The rear cover of a robot consists of a shell with an inward ledge and a shoulder on top. This piece clamps the two together from below and hangs them on two posts; one serves each side of the robot.

Positions are from the robot's centre line (x) and wheel axle (y, rearward). The ledge has 4.5 mm holes at (190, 114) and (186, 228), with M4 threads in the shoulder above. The posts, with M4 threads in their tops, stand at (130, 60) and (130, 213). Their height will be cut to suit your part. The shell's inner wall is at about x 204 at the narrowest place, and at the ledge's height the lift stays inside x 118.

Someone may lean on the cover with 150 N. The left side has the same pattern mirrored. 1,600 a year, indoors.

Four holes in one plane need only a flat plate. I join them with a four-sided outline, 7 mm outside the hole centres, so it runs from x 123 to 197 and stays clear of lift and shell.

A 150 N push on the ledge acts 60 mm outside the posts. That is 9 N m across about 158 mm of 3 mm sheet beside the holes: 9,000/237 = 38 MPa, which is low for 5052-H32. The sheet needs no flange.

It is laser-cut and then tumbled, which takes off the sharp edges that a fitter's hand meets. All four holes are plain 4.5 mm clearance, without countersinks, so the piece has no top or bottom. Turned over, it fits the left side, and one part number covers both.

CAD program (OpenSCAD, mm):

```openscad
// Rear rail, as it lies on the right side. y runs forward from the wheel axle here, so the brief's rearward places are negative.

$fn = 96;

REAR = -1;
CLEARANCE = 4.5;  // M4
COVER_BOSSES = [[190, 114], [186, 228]];  // a rail under each side of a cover carries shell and shoulder
COVER_RAIL_T = 3;
COVER_RAIL_MARGIN = 7;
POST_X = 130;  // the rails are screwed to these posts from above, through the lift's opening
POST_Y = [-60, -213];
eps = 0.01;

spots = [
    for (b = COVER_BOSSES) [b[0], REAR * b[1]],
    [POST_X, POST_Y[1]],
    [POST_X, POST_Y[0]]
];

module drilled(d, depth) {
    translate([0, 0, -depth - eps])
        cylinder(d = d, h = depth + 2 * eps);
}

module rail() {
    difference() {
        linear_extrude(COVER_RAIL_T)
            offset(r = COVER_RAIL_MARGIN)
                polygon(spots);
        for (p = spots)
            translate([p[0], p[1], COVER_RAIL_T])
                drilled(CLEARANCE, COVER_RAIL_T);
    }
}

rail();
```
